Between the shin and the sole parts of a toy's left foot we need one rigid member. Everything plugs together by hand and must not turn or drop off. Measure from the front peg's axis, in the leg's middle plane; the floor is 4.5 mm below.

Sole parts: two inward bars seat on faces 8 mm inboard, and a side rail on faces 6.5 mm outboard. Both have square pegs, 3.6 mm wide and 4.5 mm long, one at the datum and one 49 mm behind it.

Shin: a box with a socket of 10.58 × 5.38 mm, the wider side fore and aft, 8.5 mm deep, with corners of 0.4 mm radius. Its mouth is centred 18.6 mm back and 16.9 mm up. The socket runs up and forward, 39° from the vertical.

On one foot the figure weighs 2 N, and its centre lies 35 mm inboard of this member. Yearly need: 100,000.

The off-centre weight governs: 2 N × 35 mm = 70 N mm tries to tip the bracket sideways in the shin.

A tongue of 10.6 × 5.4 mm, 8 mm long, fills the shin's socket. Its sharp corners bite into the rounded ones, and its end is tapered to start it. Two pockets keep its walls even; at that weaker section the stress is still below 3 MPa. ABS is stiff enough and takes the press fit.

From the ankle a triangular frame, 6.8 mm thick, spreads to two cross tubes 49 mm apart. Each tube has a square socket at both ends, 3.58 mm wide and 4.9 mm deep, so bars and rail cannot turn. The tubes' ribs stay 0.1 mm off the floor and leave the weight to the sole parts.

The lattice is sunk from the inner side and leaves a 1.6 mm outer wall, or 0.9 mm under the two flutes below the ankle. Sockets and lattice all open sideways, so the piece is moulded between two plates without a slide.

The part in CadQuery (millimetres):

```python
"""Left ankle bracket. X runs backward, Y up and Z outward, from the front peg's axis in the leg's middle plane."""

import math
import cadquery as cq

DRAFT = 1
LONG_DRAFT = 0.6  # on bores, studs and long thin walls
WALL = 1.6
GRIP = 0.02  # the body of a pressed peg over its socket
SQUARE_CORNER = 0.4
LAND = 2.9  # the straight length by which a peg and its socket grip
SQUARE = 3.6
SQUARE_L = 4.5
CRANK = (-2, 62)
THROW, CRANK_ANGLE = 5, -42  # the left crank pin points back and down, the right one the opposite way; the throw lifts a foot's bars over the other's
LEG_X = 35
SHIN_BOX, SHIN_TILT, SHIN_SIZE = (-0.6, -33), 39, (14, 11, 9)
TONGUE = (10.6, 8, 5.4)  # of the ankle bracket, in the shin's box
TOE_Y, FOOT_L, FOOT_Z = -14, 49, 4.5
FOOT_IN, FOOT_OUT = 27, 41.5


def polar(radius, angle, centre=(0, 0)):
    return (centre[0] + radius * math.cos(math.radians(angle)), centre[1] + radius * math.sin(math.radians(angle)))


def turned(point, angle, centre=(0, 0)):
    """A point given in a frame that lies at centre and is turned by angle."""
    return polar(point[1], angle + 90, polar(point[0], angle, centre))


def outline(*corners):
    """A closed outline through (x, y), or (x, y, radius) where the corner is rounded."""
    wire = cq.Wire.makePolygon([cq.Vector(c[0], c[1], 0) for c in corners], close=True)
    for x, y, *radius in corners:
        if radius:
            corner = min(wire.Vertices(), key=lambda v: math.dist((v.X, v.Y), (x, y)))
            wire = wire.fillet2D(radius[0], [corner])
    return wire


def disc(d, at=(0, 0)):
    return cq.Wire.makeCircle(d / 2, cq.Vector(at[0], at[1], 0), cq.Vector(0, 0, 1))


def square_seat(width, height, at=(0, 0)):
    return panel(width - GRIP, height - GRIP, at, SQUARE_CORNER)


def panel(width, height, at=(0, 0), radius=0, turn=0):
    corners = [turned((a * width / 2, b * height / 2), turn, at) for a, b in ((1, 1), (-1, 1), (-1, -1), (1, -1))]
    return outline(*[(*c, radius) if radius else c for c in corners])


def link(a, a_d, b, b_d):
    """Two circles and the tangents between them."""
    way = math.degrees(math.atan2(b[1] - a[1], b[0] - a[0]))
    spread = math.degrees(math.acos((a_d - b_d) / 2 / math.dist(a, b)))
    first = [polar(a_d / 2, way + t, a) for t in (spread, 180, -spread)]
    second = [polar(b_d / 2, way + t, b) for t in (-spread, 0, spread)]
    return (
        cq.Workplane("XY")
        .moveTo(*first[0])
        .threePointArc(first[1], first[2])
        .lineTo(*second[0])
        .threePointArc(second[1], second[2])
        .close()
        .val()
    )


def drafted(wire, start, end, taper=DRAFT):
    """The outline extruded from Z = start to end, narrowing as it goes."""
    return cq.Workplane(obj=wire.translate(cq.Vector(0, 0, start))).toPending().extrude(end - start, taper=taper)


def two_sided(wire, low, high, taper=DRAFT):
    """A body that is widest on the parting plane."""
    return drafted(wire, 0, high, taper).union(drafted(wire, 0, low, taper))


def socket(wire, mouth, floor):
    """Straight over the land, and drafted beyond it."""
    land = mouth + math.copysign(LAND, floor - mouth)
    return drafted(wire, mouth, land, taper=0).union(drafted(wire, land, floor))


def shin(along, up):
    return turned((along, up), SHIN_TILT, SHIN_BOX)


LEFT_HIP = polar(THROW, CRANK_ANGLE, CRANK)
TOE = (TOE_Y - LEFT_HIP[0], FOOT_Z - LEFT_HIP[1])  # the ankle bracket's origin, from the hip


def ankle(along, up):
    """From the mouth of the shin's box, on the ankle bracket."""
    x, y = shin(along, up - SHIN_SIZE[1] / 2)
    return (x - TOE[0], y - TOE[1])


def make_left_ankle_bracket():
    half, inner, outer = 3.4, FOOT_IN - LEG_X, FOOT_OUT - LEG_X
    wide, long, thick = TONGUE
    lead_in = (
        cq.Workplane("YZ")
        .polyline([(-2, -thick), (long - 3, -thick), (long + 1, 1 - thick / 2), (long + 1, thick / 2 - 1), (long - 3, thick), (-2, thick)])
        .close()
        .extrude(100, both=True)
        .rotate((0, 0, 0), (0, 0, 1), SHIN_TILT)
        .translate((*ankle(0, 0), 0))
    )
    part = two_sided(outline((0, -3.2), (FOOT_L, -3.2), (FOOT_L, 3.2), (29, 8.4, 3), ankle(5, -1), ankle(-5, -1), (13.4, 7.2, 2), (0, 3.2)), -half, half)
    part = part.union(two_sided(panel(13.6, 1.5, ankle(0, -0.8), 0.5, SHIN_TILT), -4.2, 4.2, taper=LONG_DRAFT))
    tongue = outline(*[ankle(u * wide / 2 - u * c, v) for u, c, v in ((1, 0, -0.5), (1, 0, long - 0.6), (1, 0.6, long), (-1, 0.6, long), (-1, 0, long - 0.6), (-1, 0, -0.5))])
    part = part.union(two_sided(tongue, -thick / 2, thick / 2, taper=0).intersect(lead_in))
    for side in (1, -1):
        part = part.cut(drafted(panel(3, 5.6, ankle(side * 2.2, 3.8), turn=SHIN_TILT), -thick / 2, 0.9))
    # Lattice on the inner side, two flutes on the outer
    for corners in (
        ((6, -1.6), (43, -1.6), (43, 0.8), (6, 0.8)),
        ((7, 2.1), (14.2, 2.1), (14.2, 5.8), (7, 3.6)),
        ((17.2, 2.1), (26.6, 2.1), (21.9, 5.4)),
        ((15.5, 2.6), (20.8, 6.2), (16.6, 9.2), (15.5, 7.4)),
        ((28.2, 2.6), (28.2, 7.2), (26.6, 9.4), (23, 6.2)),
        ((21.9, 7), (26, 10.6), (22.8, 16.9), (16.6, 11.9), (16.6, 11)),
        ((29.5, 2.1), (43, 2.1), (43, 3.3), (29.5, 6.8)),
    ):
        part = part.cut(drafted(outline(*corners), -half, half - WALL))
    for u in (-1.9, 1.9):
        part = part.cut(drafted(link(ankle(u, -3), 1.8, (ankle(u, -3)[0] + 0.8, 7.4), 1.6), half, half - 0.7))
    # Ribbed tubes for the rail and the bars
    for x in (0, FOOT_L):
        part = part.union(two_sided(disc(7.6, (x, 0)), inner, outer, taper=LONG_DRAFT))
        for turn in (0, 90):
            part = part.union(two_sided(panel(8.8, 2.6, (x, 0), 0.5, turn), inner + 0.4, outer - 0.4, taper=LONG_DRAFT))
        for mouth in (inner, outer):
            seat = mouth - math.copysign(SQUARE_L + 0.4, mouth)
            part = part.cut(socket(square_seat(SQUARE, SQUARE, (x, 0)), mouth, seat))
        part = part.cut(drafted(disc(SQUARE - 0.2, (x, 0)), inner + SQUARE_L, outer - SQUARE_L - 2, taper=LONG_DRAFT))
    return part


result = make_left_ankle_bracket()
```
